This is the moving column of a lift that raises a robot arm out of a cabinet. We need 600 a year.

Datum: centre of the bottom end, x to the right seen from the front.
- Welded on: a plate with a ball nut at the bottom, a head plate 763 mm above it, and a guide carriage against the lowest 85 mm of the rear face.
- A 25 mm ball screw at x = 90 stands inside, up to 720 mm.
- The arm's first drive, 134 mm across, hangs in from the top at x = −50. Its circuit board and plugs lie 685 to 715 mm up, and a fitter must reach them from the front with the column raised by 650 mm.
- The column slides through a lid opening of 308 x 208 mm with a wiping seal, 750 mm above the bottom end when the lift is down. Nothing may stand proud there.
- Load: 1,140 N m of bending from any side, and 183 kg.

The contents set the section, not the stress. Drive and screw stand side by side, so I take a standard hollow section of 300 x 200 x 8 mm. It leaves 25 mm in front of and behind the drive for cables. At 1,140 N m it sees only 1,140,000 / 510,000 = 2.2 N/mm², and about 3.6 where a window weakens it, so it hardly bends. A column folded from sheet would need a long weld, just where the seal has to slide.

The tube is sawn to 763 mm. A window of 140 x 100 mm, centred 665 mm up, opens on the board and its plugs. Around it I mill a bed 3.8 mm deep, for a 3 mm cover on a gasket pressed to 0.8, so the cover lies flush and passes the seal. The 4.2 mm of wall left there holds four M4 threads.

Four 6.6 mm holes, 75 mm up, clamp the tube on the mill. Even with the lift fully raised they stay below the lid.

The model, in build123d:

```python
"""Column."""

import math
from types import SimpleNamespace as Sizes
from build123d import *

COLUMN, COLUMN_X = Sizes(w=300, h=200, wall=8, r=16), 50
COLUMN_Z0 = 330
COLUMN_Z1 = 1093
HATCH = Sizes(at=(5, 995), window=(140, 100), lap=14, r=9, t=3, play=1)  # to the first drive's board; at: from that drive's axis and the floor, with the lift down
SQUEEZED = 0.8
PITCH = {3: 0.5, 4: 0.7, 5: 0.8, 6: 1, 8: 1.25, 10: 1.5, 12: 1.75, 16: 2}
CLEARANCE = {3: 3.4, 4: 4.5, 5: 5.5, 6: 6.6, 8: 9, 10: 11, 12: 13.5}
CUT = Mode.SUBTRACT


def corners(x, y, about=(0, 0)):
    return [(about[0] + i * x, about[1] + j * y) for i, j in ((1, 1), (-1, 1), (-1, -1), (1, -1))]


def spots(points, z=0):
    return [Pos(x, y, z) for x, y in points]


def on(frame, places):
    return [frame * place for place in places]


def drilled(d, depth, at, through=True, **more):
    """One line of a hole chart. Each hole runs down the -z of its place."""
    return Sizes(**{**dict(d=d, depth=depth, at=at, through=through, tap=0, ream=False, bore=None, sink=0, seat=0), **more})


def tapped(size, depth, at, through=False, pitch=None):
    pitch = pitch or PITCH[size]
    return drilled(round(size - pitch + 0.001, 1), depth + (0 if through else 3 * pitch), at, through, tap=size, pitch=pitch, thread=depth)


def cleared(size, depth, at):
    return drilled(CLEARANCE[size], depth, at)


def broken(profile):
    """(diameter, z) corners; a third number chamfers that corner."""
    points = []
    for k, (d, z, *size) in enumerate(profile):
        if not size:
            points.append((d, z))
            continue
        for other in (profile[k - 1], profile[(k + 1) % len(profile)]):
            share = size[0] / math.hypot((other[0] - d) / 2, other[1] - z)
            points.append((d + (other[0] - d) * share, z + (other[1] - z) * share))
    return points


def turned(profile, mode=Mode.ADD):
    """Revolves a closed profile of (diameter, z) about z."""
    with BuildSketch(Plane.XZ) as section:
        Polygon(*[(d / 2, z) for d, z in broken(profile)], align=None)
    return revolve(section.sketch, Axis.Z, mode=mode)


def drill(chart):
    """Cuts the holes of a chart. Threads are plain, at the major diameter."""
    for hole in chart:
        air = 0.2
        wall = [(hole.d, air), (hole.d, -hole.depth)]
        if hole.tap:
            wall = [(hole.tap, air), (hole.tap, -hole.thread)] + ([] if hole.through else [(hole.d, -hole.thread), wall[1]])
        elif hole.bore:
            wall = [(hole.bore[0], air), (hole.bore[0], -hole.seat), (hole.d, -hole.seat), wall[1]]
        elif hole.sink:
            wall = [(hole.sink + 2 * air, air), (hole.d, (hole.d - hole.sink) / 2), wall[1]]
        cutter = turned([(0, air), *wall, (0, -hole.depth)], Mode.PRIVATE)
        with Locations(*hole.at):
            add(cutter, mode=CUT)


def slab(w, h, z0, z1, r=0, at=((0, 0),), mode=Mode.ADD):
    """Extrudes a rectangle with corner radius r about each point."""
    with BuildSketch(Plane.XY.offset(z0)) as outline:
        with Locations(*at):
            RectangleRounded(w, h, r) if r else Rectangle(w, h)
    return extrude(outline.sketch, z1 - z0, mode=mode)


def box_tube(section, length):
    slab(section.w, section.h, 0, length, section.r)
    slab(section.w - 2 * section.wall, section.h - 2 * section.wall, 0, length, section.r - section.wall, mode=CUT)


HATCH_FACE = Pos(HATCH.at[0] - COLUMN_X, -COLUMN.h / 2, HATCH.at[1] - COLUMN_Z0) * Rot(90, 0, 0)
HATCH_BED, HATCH_SUNK = [side + 2 * HATCH.lap for side in HATCH.window], HATCH.t + SQUEEZED
HATCH_SPOTS = corners(*[(side + HATCH.lap) / 2 for side in HATCH.window])
HATCH_THREADS = [tapped(4, COLUMN.wall - HATCH_SUNK, on(HATCH_FACE, spots(HATCH_SPOTS, -HATCH_SUNK)), True)]
COLUMN_CLAMP = (110, 75)  # two holes through both walls hold it down on the mill; they never rise out of the cabinet
COLUMN_CLAMPS = cleared(6, COLUMN.wall, [Pos(k * COLUMN_CLAMP[0], j * COLUMN.h / 2, COLUMN_CLAMP[1]) * Rot(-90 * j, 0, 0) for j in (-1, 1) for k in (-1, 1)])

with BuildPart() as tube:
    box_tube(COLUMN, COLUMN_Z1 - COLUMN_Z0)
    for size, depth in ((HATCH_BED, HATCH_SUNK), (HATCH.window, COLUMN.wall)):
        with BuildSketch(Plane(HATCH_FACE)):
            RectangleRounded(*size, HATCH.r)
        extrude(amount=-depth, mode=CUT)
    drill(HATCH_THREADS + [COLUMN_CLAMPS])

result = tube.part
```
